A soccer robot sees all round through an upward camera and a convex mirror above it. The mirror needs a carrier on the tower's four rods.

Datum: the mirror's axis and its flat back face; z up.
- Rods: M5 at x = ±45 and y = ±45 mm, with a nut below and above each joint to set height and tilt.
- Mirror: 56 mm in diameter, with a spigot of 11.96 mm that stands 6 mm up from its back and has an M6 thread inside, 13 mm deep from the spigot's end.
- Mirror screw: M6 x 20 from above, through a cup with a 5 mm floor that stands on the carrier. The cup is 54 mm in diameter. At least 8 mm of screw must engage.
- The mirror's axis must stay on the lens's axis when the mirror is changed.
- It sits about 750 mm above the floor on a robot that brakes hard, so weight counts.
- Six a year.

The mirror has to come back to the same axis after every change, so the spigot's hole is the feature that matters. I ream it to 12 mm, which leaves the spigot 0.04 mm of play. The mirror's back pulls flat against the plate and sets the tilt. The spigot enters from below, and turning leaves a round of up to 0.4 mm at its root. On a sharp edge that would hold the back about 0.3 mm off the plate, so the hole's lower edge has a 0.5 mm chamfer, which clears the round.

The plate is 10 mm 6061-T6. The spigot fills 6 mm of it, and the remaining 4 mm let the screw pull without bottoming. Of the M6 x 20 screw, 15 mm pass through cup and plate, so its tip lies 5 mm below the mirror's back and 11 mm of thread engage.

The laser cuts an H-like outline: two bars, 106 x 16 mm, over the rod pairs, and a 56 mm wide web that backs the whole mirror. Compared with a full square this takes about 100 g off the top of the tower.

The 5.2 mm rod holes are drilled, since their spacing also sets the mirror's axis.

CAD program (build123d, mm):

```python
"""Mirror plate."""

from math import radians, sin, tan
from build123d import *

EASE = 0.4
ROD_HALF = 45
HEAD_T = 10
HEAD_BAR = 16
HEAD_L = 106
HEAD_WEB = 56
MIRROR_SPIGOT = 12
SPIGOT_EASE = 0.5  # clears the round at the spigot's root
POINT = 0.3  # height of a drill's point, in diameters
UP, DOWN = (0, 0, 1), (0, 0, -1)


def bends_of(points, closed):
    """For each corner (x, y, radius) of a line: where its rounding starts, its middle and where it ends."""
    out = []
    for k, p in enumerate(points):
        here = Vector(p[0], p[1])
        if len(p) < 3 or not p[2] or not closed and k in (0, len(points) - 1):
            out.append((here, None, here))
            continue
        back, on = ((Vector(*q[:2]) - here).normalized() for q in (points[k - 1], points[(k + 1) % len(points)]))
        half = radians(back.get_angle(on)) / 2
        reach = p[2] / tan(half)
        out.append((here + back * reach, here + (back + on).normalized() * (p[2] / sin(half) - p[2]), here + on * reach))
    return out


def outline(points):
    """A face through corners (x, y) or (x, y, radius)."""
    if sum(a[0] * b[1] - a[1] * b[0] for a, b in zip(points, points[1:] + points[:1])) < 0:
        points = points[::-1]
    corners, edges = bends_of(points, True), []
    for (start, middle, end), following in zip(corners, corners[1:] + corners[:1]):
        if middle is not None:
            edges.append(Edge.make_three_point_arc(start, middle, end))
        if (following[0] - end).length > 1e-6:
            edges.append(Edge.make_line(end, following[0]))
    return Face(Wire(edges))


def spun(points):
    """The half section (radius, z) of a round piece, ready to revolve about z."""
    return Plane.XZ * outline(points)


def corners(x, y):
    return [(-x, -y), (x, -y), (x, y), (-x, y)]


def facing(at, way, x_dir=None):
    """A place whose z points along way."""
    return Plane(origin=at, x_dir=x_dir, z_dir=way).location


def plain(at, along, d, depth):
    return {"at": tuple(at), "along": tuple(along), "d": d, "depth": depth}


def through(at, along, d, t):
    return plain(at, along, d, t + 0.5)


def reamed(at, along, d, t):
    return {**plain(at, along, round(d - 0.2, 1), t + 1.5), "ream": d, "countersink": round(d + 2 * EASE, 1)}


def drilling(holes):
    """What a table of holes takes away."""
    cuts = []
    for h in holes:
        r = h.get("ream", h["d"]) / 2
        mouth = h.get("tap", 2 * r) / 2
        side = [(h["countersink"] / 2, 0), (mouth, h["countersink"] / 2 - mouth)] if "countersink" in h else [(mouth, 0)]
        if "tap" in h:
            side += [(mouth, h["tap_depth"]), (r, h["tap_depth"])]
        shape = spun([(0, 0), *side, (r, h["depth"]), (0, h["depth"] + 2 * r * POINT)])
        cuts.append(Solid.revolve(shape, 360, Axis.Z).moved(facing(h["at"], h["along"])))
    return cuts


RODS = corners(ROD_HALF, ROD_HALF)


def rod_holes(t, rods=RODS):
    return [through((*p, t), DOWN, 5.2, t) for p in rods]


def head_outline():
    inner, outer = ROD_HALF - HEAD_BAR / 2, ROD_HALF + HEAD_BAR / 2
    right = [(HEAD_L / 2, -outer, 2), (HEAD_L / 2, -inner, 2), (HEAD_WEB / 2, -inner, 5), (HEAD_WEB / 2, inner, 5), (HEAD_L / 2, inner, 2), (HEAD_L / 2, outer, 2)]
    return outline(right + [(-x, -y, r) for x, y, r in right])


MIRROR_SEAT = reamed((0, 0, HEAD_T), DOWN, MIRROR_SPIGOT, HEAD_T)
SEAT_MOUTH = {**plain((0, 0, 0), UP, MIRROR_SPIGOT - 0.2, 1), "countersink": MIRROR_SPIGOT + 2 * SPIGOT_EASE}  # the lower edge, where the spigot enters

with BuildPart() as plate:
    extrude(head_outline(), HEAD_T)
    add(drilling([*rod_holes(HEAD_T), MIRROR_SEAT, SEAT_MOUTH]), mode=Mode.SUBTRACT)

result = plate.part
```
